In our dry 50:1 reduction a flexible toothed ring is pushed oval and rolls inside a stationary ring. You design the stationary one. Zero height is the housing's deck.

The flexible ring has 100 teeth, 0.8 mm wide at a pitch radius of 33.75 mm, standing 0.45 mm beyond it, with flanks at 30°. Its lobes move out 0.75 mm. It spans 2.35 to 17.35 mm in height and needs an end stop that leaves it 0.35 mm. The output's ring takes over from 10.1 mm.

The housing has a bore of 79.2 mm right through its deck. Round it a collar, 84 mm across, rises 2.5 mm above the deck, with six slots 7.3 wide. Just outside the slots, screws in 4 mm sleeves stand on an 89 mm circle at 30° and every 60°. From 4.8 mm up a circuit board leaves a radius of 38.4 mm. A motor turns 0.7 mm below the deck, and its hub, 29 mm across, passes through the middle. Peak torque: 20.6 N m. We build 3,000 a year.

A ratio of 50 with 100 flexible teeth needs two more here: 102. The gaps are 0.83 mm wide for teeth of 0.8, and the ring's teeth have round tips that lead the others in.

The mesh runs dry, so I choose glass-filled PBT of a bearing grade with PTFE, moulded on a toothed core. The lobes try to push the ring oval. About 3 mm of wall stands behind the teeth, and a 1.7 mm web across the bottom holds the ring round. The web also keeps wear dust off the motor; its 33 mm hole clears the hub by 2 mm a side. Gates round this hole fill the ring evenly outward.

Six ears, 7.2 mm wide and 2.5 mm thick, centre the ring in the slots and take the torque. At peak each bears 20.6 / (6 × 0.0408) = 84 N, about 14 MPa on its flank. A ledge at the foot of the teeth is the end stop.

CAD program (CadQuery, mm):

```python
"""Fixed ring. The housing's deck, zero height in the brief, lies at z = 34.5 here."""

import math
import cadquery as cq

REAR_TURN = -7.5  # how far this ring is turned in the whole joint
INPUT_TURN = -90  # where a lobe is drawn in the whole joint; a gap faces it
DRAFT = 1
LEAD_IN = 0.4
ROOT_R = 0.5  # outside, where the wall meets the foot
TIE_SCREWS, TIE_R, TIE_START = 6, 44.5, 30  # the screws through the ears
SLEEVE_HOLE_D = 4.1
MODULE, FLEX_TEETH, FIXED_TEETH, FLANK_ANGLE = 0.675, 100, 102, 30
PITCH_R = MODULE * FLEX_TEETH / 2
WAVE = 0.75  # the cam pushes bearing and flexspline out by this; it is milled to suit each lot of rings, within 0.02
ADDENDUM = 0.45
DEDENDUM = 0.45
RING_ADDENDUM = 0.1  # a round tip stands on it, which leads the flexspline's teeth in when they are warm or bent
FIXED_GAP_W = 0.83
FLEX_W = 15
GEAR_Z = 44.35  # middle of flexspline and wave generator
FLEX_FLOAT = 0.35  # to each shoulder
FIXED_TOP_Z, FIXED_R, FIXED_FOOT_R, FIXED_LIP_R = 44, 38.1, 39.3, 30.3
FIXED_WEB_T = 1.7  # keeps the ring round under the lobes, and wear dust off the motor
EAR_W, EAR_T = 7.2, 2.5
WEB_HOLE_R = 16.5
DECK_Z = 34.5


def lean(height, angle=DRAFT):
    return height * math.tan(math.radians(angle))


def polar(radius, angle):
    return radius * math.cos(math.radians(angle)), radius * math.sin(math.radians(angle))


def level(z):
    return cq.Workplane("XY", origin=(0, 0, z))


def toothed(count, radius, width, z, start=0):
    """Outline with straight flanks and round roots, of the gaps between a ring's round-tipped teeth."""
    tip, foot = width / 2 - lean(DEDENDUM, FLANK_ANGLE), width / 2 + lean(RING_ADDENDUM, FLANK_ANGLE)

    def place(angle, x, y):
        (out_x, out_y), (side_x, side_y) = polar(radius + x, angle), polar(y, angle + 90)
        return out_x + side_x, out_y + side_y

    corners = (-RING_ADDENDUM, -foot), (DEDENDUM, -tip), (DEDENDUM, tip), (-RING_ADDENDUM, foot)
    gaps = [[place(start + 360 / count * k, x, y) for x, y in corners] for k in range(count)]
    outline = level(z).moveTo(*gaps[0][0])
    for (_, b, c, d), following in zip(gaps, gaps[1:] + gaps[:1]):
        outline = (
            outline.lineTo(*b)
            .tangentArcPoint(c, relative=False)
            .lineTo(*d)
            .tangentArcPoint(following[0], relative=False)
        )
    return outline.close()


def tie_angles():
    return [TIE_START + 360 / TIE_SCREWS * k for k in range(TIE_SCREWS)]


lip_z, web_z, tip = GEAR_Z - FLEX_W / 2 - FLEX_FLOAT, DECK_Z + FIXED_WEB_T, PITCH_R + WAVE - ADDENDUM
ring = (
    cq.Workplane("XZ")
    .polyline([
        (WEB_HOLE_R, DECK_Z),
        (FIXED_FOOT_R, DECK_Z),
        (FIXED_FOOT_R - lean(EAR_T), DECK_Z + EAR_T),
        (FIXED_R, DECK_Z + EAR_T),
        (FIXED_R - lean(FIXED_TOP_Z - DECK_Z - EAR_T, 0.6), FIXED_TOP_Z),
        (tip + LEAD_IN, FIXED_TOP_Z),
        (tip - 0.2, FIXED_TOP_Z - LEAD_IN - 0.2),
        (tip - 0.2, lip_z),
        (FIXED_LIP_R, lip_z),
        (FIXED_LIP_R - 1, web_z),
        (WEB_HOLE_R + lean(FIXED_WEB_T), web_z),
    ])
    .close()
    .revolve(360, (0, 0, 0), (0, 1, 0))
    .edges("%CIRCLE")
    .filter(lambda e: abs(e.radius() - FIXED_R) < 1e-4)
    .fillet(ROOT_R)
)
gaps = toothed(FIXED_TEETH, PITCH_R + WAVE, FIXED_GAP_W, lip_z, INPUT_TURN - REAR_TURN)
ring = ring.cut(gaps.extrude(FIXED_TOP_Z - lip_z, combine=False))

# ears
ear = (
    level(DECK_Z)
    .moveTo(FIXED_FOOT_R - 1, -EAR_W / 2)
    .lineTo(TIE_R, -EAR_W / 2)
    .threePointArc((TIE_R + EAR_W / 2, 0), (TIE_R, EAR_W / 2))
    .lineTo(FIXED_FOOT_R - 1, EAR_W / 2)
    .close()
    .extrude(EAR_T, taper=DRAFT)
)
for angle in tie_angles():
    ring = ring.union(ear.rotate((0, 0, 0), (0, 0, 1), angle))
ring = ring.cut(
    level(DECK_Z - 1)
    .pushPoints([polar(TIE_R, angle) for angle in tie_angles()])
    .circle(SLEEVE_HOLE_D / 2)
    .extrude(EAR_T + 2)
)

result = ring
```
